- Job: the upright of a low floor stand that carries an industrial robot.
- It joins two level steel plates whose facing sides are 152 mm apart. All sizes run from the common vertical axis.
- Lower plate: 25 mm thick, with a 340 mm hole in the middle. Its nearest anchor holes, 24 mm wide, lie on a radius of 280 mm.
- Upper plate: 23 mm thick, with a 300 mm hole. Six M16 threads go through it on a radius of 234 mm and must stay open below.
- The robot's round base, 408 mm across, stands on the upper plate.
- Load: 5 kN of weight, a tilting moment of 14,100 N m in an emergency stop, and 3,700 N m of twist.
- Indoors, with flour dust and damp wiping.
- 1,500 a year.

The tilting moment rules, and it can come from any side, so a round section suits it. I take standard pipe, 406.4 × 8 mm, in S235, which welds readily to both plates.

The diameter puts the wall almost exactly under the edge of the 408 mm base, so what presses down runs straight into it. Outside, 23 mm remain to the edge of the M16 threads, enough for a fillet weld. Inside, the wall stands 25 mm clear of the lower plate's hole.

The section modulus is about 978,000 mm³, so 14,100 N m gives 14 MPa; weight adds 0.5. Strength would allow a thinner wall, but 8 mm takes a sound weld beside plates three times as thick and keeps the stand stiff.

The pipe is sawn square to 152 mm and needs no other machining. It is painted with the finished stand.

The part in build123d (millimetres):

```python
"""Pedestal tube."""

from functools import cache
from build123d import *

PEDESTAL = 200
PEDESTAL_PLATE = 23
PEDESTAL_FOOT = 25
PEDESTAL_TUBE = (406.4, 8)


@cache
def make_pedestal_tube():
    with BuildPart() as tube:
        with BuildSketch():
            Circle(PEDESTAL_TUBE[0] / 2)
            Circle(PEDESTAL_TUBE[0] / 2 - PEDESTAL_TUBE[1], mode=Mode.SUBTRACT)
        extrude(amount=PEDESTAL - PEDESTAL_PLATE - PEDESTAL_FOOT)
    return tube.part


result = make_pedestal_tube()
```
